Three small drives in the load port report their end positions by slotted light sensors. Each drive needs a flag that enters the slots as it travels 50 mm at up to 50 mm/s. I want one flag for all three.

Heights are from the sensor's seat. The slot is 5 mm wide, its floor is at 4 mm and its beam at 11 mm. The sensor is 14 mm high and reaches 6.5 mm to each side of the slot's middle.

Two drives offer the underside of a bar, 23 mm up and 8 mm wide along the travel. The third offers the top of a plate, 22 mm up. That plate's edge is 8 mm from the slot's middle and its underside only 13 mm up. On all three, keep within 30 mm of the slot's middle.

The flag carries no load, but it must not bend when someone greases the rails. Cleanroom, 1,200 a year.

The two kinds of seat differ by 1 mm in height, and 1 mm sheet turns that into an advantage. Screwed under the bar, the foot fills the space from 23 down to 22 mm. Screwed on top of the plate, it fills the same space. So one angle puts its blade at the same height on all three drives.

I laser-cut it from stainless 304, bend it once and passivate it. At 1 mm it is still stiff enough to handle, and it leaves 2 mm at each side in the 5 mm slot.

The blade is 17 mm long, measured over the foot. Its tip runs 6 mm above the seat, 2 mm clear of the slot's floor and 5 mm past the beam. It is 8 mm wide, like the bar.

The foot reaches 25 mm from the blade's middle. Its two 3.4 mm holes for M3 screws lie at 13 and 21 mm, so both land on the plate, whose edge is at 8 mm.

The part in FreeCAD (millimetres):

```python
"""Sensor flag, drawn upside down: z = 0 is the foot's outer face, 23 mm above the sensor's seat,
and z points toward that seat. x = 0 is the middle of the blade and of the slot."""

import math
import FreeCAD as App
import Part
from FreeCAD import Vector

CLEAR = {3: 3.4, 4: 4.5, 5: 5.5, 6: 6.6, 8: 9}  # ISO 273 medium
FLAG_T = 1
FLAG_W = 8
FLAG_FOOT = 25
FLAG_BLADE = 17
FLAG_HOLES = [(13, 0), (21, 0)]


def flag(blade, w=FLAG_W):
    outer, inner = 2 * FLAG_T, FLAG_T  # bend radii
    back, front = -FLAG_T / 2, FLAG_T / 2
    cx, cz = back + outer, outer  # bend centre

    def p(x, z):
        return Vector(x, -w / 2, z)

    def bend(r):
        m = r * math.sqrt(0.5)
        return Part.Arc(p(cx - r, cz), p(cx - m, cz - m), p(cx, cz - r)).toShape()

    section = Part.Wire([
        Part.makeLine(p(back, blade), p(back, cz)),
        bend(outer),
        Part.makeLine(p(cx, 0), p(FLAG_FOOT, 0)),
        Part.makeLine(p(FLAG_FOOT, 0), p(FLAG_FOOT, FLAG_T)),
        Part.makeLine(p(FLAG_FOOT, FLAG_T), p(cx, FLAG_T)),
        bend(inner),
        Part.makeLine(p(front, cz), p(front, blade)),
        Part.makeLine(p(front, blade), p(back, blade)),
    ])
    return Part.Face(section).extrude(Vector(0, w, 0))


def make_sensor_flag():
    angle = flag(FLAG_BLADE)
    holes = [Part.makeCylinder(CLEAR[3] / 2, FLAG_T, Vector(x, y, 0)) for x, y in FLAG_HOLES]
    return angle.cut(holes)


result = make_sensor_flag()
Part.show(result)
```
